In a sealed wheel drive one shaft joins rotor, brake and reducer input. All distances run along the shaft from the front face of the reducer's input plug.

- Input plug: bore 8 mm, from 0 to 11.1. An M3 set screw at 8.8 must stop it turning, and an end screw must keep it on.
- Front bearing: 10 mm bore, from 12.6 to 17.6; its inner ring is 12.9 in outside diameter.
- Rotor ring: 26 mm bore, from 19.6 to 37.6, bonded on.
- Cable guard: 10 mm hole, from 39.1 to 47.1.
- Brake disc: 8.04 mm bore with a flat 3.53 from the axis, from 48.9 to 51.9. It must slide a little.
- Tail bearing: 6 mm bore, from 61.3 to 66.3.

Torque reaches 0.8 N m at about 1,500 rpm. The two drives of each machine make 200 shafts a year.

Parts go on from both ends, so the shaft steps down each way from one collar, 28 in diameter and 1.2 thick, against which the rotor is bonded. It is turned from 303, which cuts freely and keeps 200 shafts a year quick to make.

The front bearing's seat is ground to 10.006 for a light press fit. Behind it a 12.4 mm shoulder touches only the inner ring. The rotor seat is 0.05 under its bore, to leave room for glue.

Plug and brake both fit on 7.98 mm. Each has a milled flat, 3.5 from the axis: one for the set screw, one along which the brake disc slides. A 9 mm deep M4 thread in the front end takes the screw that keeps the plug on.

Strength isn't critical: 0.8 N m in the 8 mm section, with the M4 hole, gives about 9 MPa. The tail is 5.98, for retaining compound.

The part in FreeCAD (millimetres):

```python
"""Motor shaft."""

import FreeCAD as App
import Part
from FreeCAD import Vector

UP = Vector(0, 0, 1)
PITCH = {2: 0.4, 3: 0.5, 4: 0.7, 5: 0.8, 6: 1, 8: 1.25}
K5 = 0.006  # a ground seat stands so much over the bore of its bearing
B6800 = (10, 19, 5, 12.9)
B696 = (6, 15, 5, 8.9)
WAVE_L = 11.1
WAVE_BORE = 8
STATOR_L = 14
WINDING = 4
HALL_T = 1.2
ROTOR_BORE = 26
ROTOR_L = 18
BRAKE_L = 14
SHAFT_FLAT = 3.5
SHAFT_TAP = 9
TROUGH = 3
WIRING_ROOM = 7
GUARD_T = 1.2


def tap_blind(shape, mouth, way, m, depth):
    thread = Part.makeCylinder(m / 2, depth, mouth, way)
    core = Part.makeCylinder((m - PITCH[m]) / 2, depth + 2 * PITCH[m], mouth, way)
    return shape.cut(thread).cut(core)


def block(x, y, z):
    return Part.makeBox(x[1] - x[0], y[1] - y[0], z[1] - z[0], Vector(x[0], y[0], z[0]))


def turn(section):
    """Revolves a half section of (radius, z) about z."""
    points = [Vector(r, 0, z) for r, z in section]
    face = Part.Face(Part.makePolygon(points + points[:1]))
    return face.revolve(Vector(0, 0, 0), UP, 360)


NOSE_BEARING = WAVE_L + 1.5
NOSE_TOP = NOSE_BEARING + B6800[2]
STATOR_Z = ROTOR_Z = NOSE_TOP - TROUGH + 1 + WINDING  # the rotor stands out at the rear, under the Hall sensors
COIL_END = STATOR_Z + STATOR_L + WINDING + HALL_T
GUARD_Z = COIL_END + 0.3 + GUARD_T
BRAKE_Z = GUARD_Z + WIRING_ROOM
END_Z = BRAKE_Z + BRAKE_L
SHAFT_R, NOSE_R, TAIL_R = WAVE_BORE / 2 - 0.01, (B6800[0] + K5) / 2, B696[0] / 2 - 0.01  # the tail takes its bearing with retaining compound
ROTOR_SEAT = ROTOR_BORE / 2 - 0.025
SHAFT_SECTION = [(0, 0.3), (SHAFT_R - 0.3, 0.3), (SHAFT_R, 0.6), (SHAFT_R, WAVE_L), (NOSE_R - 0.3, WAVE_L), (NOSE_R, WAVE_L + 0.3), (NOSE_R, NOSE_TOP), (6.2, NOSE_TOP), (6.2, ROTOR_Z - 1.2),
                 (ROTOR_BORE / 2 + 1, ROTOR_Z - 1.2), (ROTOR_BORE / 2 + 1, ROTOR_Z), (ROTOR_SEAT, ROTOR_Z), (ROTOR_SEAT, ROTOR_Z + ROTOR_L - 0.5), (ROTOR_SEAT - 0.5, ROTOR_Z + ROTOR_L), (SHAFT_R, ROTOR_Z + ROTOR_L),
                 (SHAFT_R, END_Z), (TAIL_R, END_Z), (TAIL_R, END_Z + B696[2] - 0.4), (TAIL_R - 0.4, END_Z + B696[2]), (0, END_Z + B696[2])]
SHAFT_FLATS = [(0, WAVE_L - 0.5), (BRAKE_Z - 1, END_Z)]  # for the wave generator's set screw and the brake's disc


def make_motor_shaft():
    shaft = turn(SHAFT_SECTION)
    for z in SHAFT_FLATS:
        shaft = shaft.cut(block((SHAFT_FLAT, WAVE_BORE), (-WAVE_BORE, WAVE_BORE), z))
    shaft = tap_blind(shaft, Vector(0, 0, 0.3), UP, 4, SHAFT_TAP)
    return shaft.removeSplitter()


result = make_motor_shaft()
Part.show(result)
```
